- Holds a corkscrew's worm and its foil knife in their shut and open positions.
- Datum: head rivet axis; x toward the tail, y toward the back.
- Sits in a 2.5 mm slot between two steel plates and is anchored to them between x = 58 and 82.
- Worm tang: 4.4 mm square with 0.5 mm corners, on a pivot at (30, -4.9). The spring bears on its back side, which slopes 2° down toward the tail. The tang turns 135°.
- Knife tang: pivot at (106.8, -0.7). The spring bears on flats 2.75 mm below it, sloping 5.5° down toward the tail; the corners between them reach 3.3 mm.
- At 140° the open knife needs a stop for a shoulder 1.1 mm high and undercut 15°, 2.8 mm tailward of its pivot.
- Keep clear of the shut blade's edge, an arc of 65 mm radius from (57, 12.4) to (93.3, 4.2), bowed toward the back.
- With both tools shut, lie flush with the plates' belly from x = 46 to the tail, as the shut worm lies below it. The belly is level up to its first corner; its corners are (57, 0.7), (78.5, 4.8) and (98.5, -5.5), rounded to 35, 38 and 40 mm; the tail's corner is (119.5, -7.5).
- 15,000 openings; wine and damp. 100,000 a year.

Two tangs at opposite ends suggest one blank with two leaves and a common anchor. It is 420 stainless, hardened to 48 HRC, because the leaves work at high strain.

Each leaf is blanked so that it reaches 0.5 mm into its tang, which gives the preload. The worm's corner then lifts its leaf by 0.7 mm and the knife's by about 0.6 mm. The front leaf deepens from about 2.3 mm to about 4 mm at the root, which spreads the bending.

Two 3 mm rivet holes 14 mm apart take the leaves' turning moment. Only the metal around them keeps the full 2.5 mm. Both leaves are ground to 2.4 mm so that they slide in the slot.

A notch near the tail catches the open knife's shoulder. It has the same undercut, so cutting draws the leaf in instead of pushing it off. The top of the anchor stays below the blade's edge.

The model, in FreeCAD:

```python
"""Backspring."""

import FreeCAD as App
import Part
from FreeCAD import Vector
from math import cos, degrees, radians, sin, tan

SLOT = 2.5  # between the plates, and the spring's thickness where it is riveted
TANG_T = SLOT - 0.1  # all that moves in the slot is ground to this: both tangs and both leaves
PLAY = 0.1


def polar(centre, angle, along, across=0.0):
    """The point that lies along a direction from centre, and across it to the left."""
    c, s = cos(radians(angle)), sin(radians(angle))
    return centre[0] + along * c - across * s, centre[1] + along * s + across * c


RIVET_D = 3.0  # as set: swollen to fill its holes
WORM_PIVOT = (30, -4.9)
SPRING_RIVETS = [(63.5, 6.2), (77.5, 6.4)]
KNIFE_PIVOT = (106.8, -0.7)
TAIL = (119.5, -7.5, 1.1)
BELLY = [(98.5, -5.5, 40), (78.5, 4.8, 38), (57, 0.7, 35)]
WORM_TILT = -2
TANG_W = 4.4
TAIL_SLOPE = -5.5
KNIFE_FLAT = 2.75
SHOULDER_AT, SHOULDER_H, SHOULDER_HOOK, SHOULDER_R = 2.8, 1.1, 15, 0.25


def on_tang(along, across, turned=0):
    """A point of the knife's tang, as it lies on the leaf when the knife is opened by turned."""
    return polar(KNIFE_PIVOT, TAIL_SLOPE + turned, along, across)


def shoulder(height, turned=0, gap=0.0):
    """The root and the tip of the shoulder that stops the open blade. It is undercut, so a cut draws the leaf in."""
    return [(*on_tang(SHOULDER_AT - gap - h * tan(radians(SHOULDER_HOOK)), -KNIFE_FLAT - h, turned), SHOULDER_R) for h in (0, height)]


PRELOAD, LEAF_W = 0.5, 3.0
WORM_LEAF_ROOT, KNIFE_LEAF_ROOT = (58, 2.8), (82, 4)  # where they flare into the anchor
GRIPPED = (SPRING_RIVETS[0][0] - RIVET_D, SPRING_RIVETS[1][0] + RIVET_D)  # only this length is left as thick as the slot
WORM_LEAF = [
    (44, 0.7, 12), (*polar(WORM_PIVOT, WORM_TILT, 4, TANG_W / 2), 4), (*polar(WORM_PIVOT, WORM_TILT, -3, TANG_W / 2), 0.5),
    *[(*polar(WORM_PIVOT, WORM_TILT, along, TANG_W / 2 + LEAF_W), 1.5) for along in (-3, 2)], (35.8, 0.1, 4), (43.5, 3.5, 14),
]
ANCHOR = [(58, 5, 8), (62, 10.2, 2.5), (72, 10.7, 20), (79.5, 9.7, 2.5), (82, 6.1, 5)]
KNIFE_LEAF = [
    (86.5, 4.3, 20), (*on_tang(-8.3, -KNIFE_FLAT), 12), *shoulder(SHOULDER_H + 2 * PLAY, gap=PLAY / 2),
    (117, -5.9, 0.4), (*polar(TAIL, TAIL_SLOPE, -2.2), 0.5), BELLY[0],
]


def unsprung(leaf, root, pivot):
    """A leaf's corners, turned about its root until it reaches PRELOAD into the tang on this pivot."""
    turn = degrees(PRELOAD / abs(pivot[0] - root[0]))
    return [(*polar(root, turn, x - root[0], y - root[1]), r) for x, y, r in leaf]


SPRING = [*unsprung(WORM_LEAF, WORM_LEAF_ROOT, WORM_PIVOT), *ANCHOR, *unsprung(KNIFE_LEAF, KNIFE_LEAF_ROOT, KNIFE_PIVOT), *BELLY[1:]]


def outline(corners, z):
    """A wire with these rounded corners, at height z."""
    points = [Vector(x, y, z) for x, y, _ in corners]
    arcs = []
    for i, (_, _, r) in enumerate(corners):
        point = points[i]
        back = (points[i - 1] - point).normalize()
        ahead = (points[(i + 1) % len(points)] - point).normalize()
        half = back.getAngle(ahead) / 2
        inward = (back + ahead).normalize()
        setback = r / tan(half)
        arcs.append((point + back * setback, point + inward * (r / sin(half) - r), point + ahead * setback))
    edges = []
    for i, (start, middle, end) in enumerate(arcs):
        edges.append(Part.LineSegment(arcs[i - 1][2], start).toShape())
        edges.append(Part.Arc(start, middle, end).toShape())
    return Part.Wire(edges)


spring = Part.Face(outline(SPRING, -SLOT / 2)).extrude(Vector(0, 0, SLOT))
for x, y in SPRING_RIVETS:
    spring = spring.cut(Part.makeCylinder(RIVET_D / 2, SLOT + 2, Vector(x, y, -SLOT / 2 - 1)))

# both leaves are ground thinner on both sides
for x in (GRIPPED[0] - 40, GRIPPED[1]):
    for z in (-SLOT / 2, TANG_T / 2):
        spring = spring.cut(Part.makeBox(40, 30, (SLOT - TANG_T) / 2, Vector(x, -15, z)))

result = spring
Part.show(result)
```
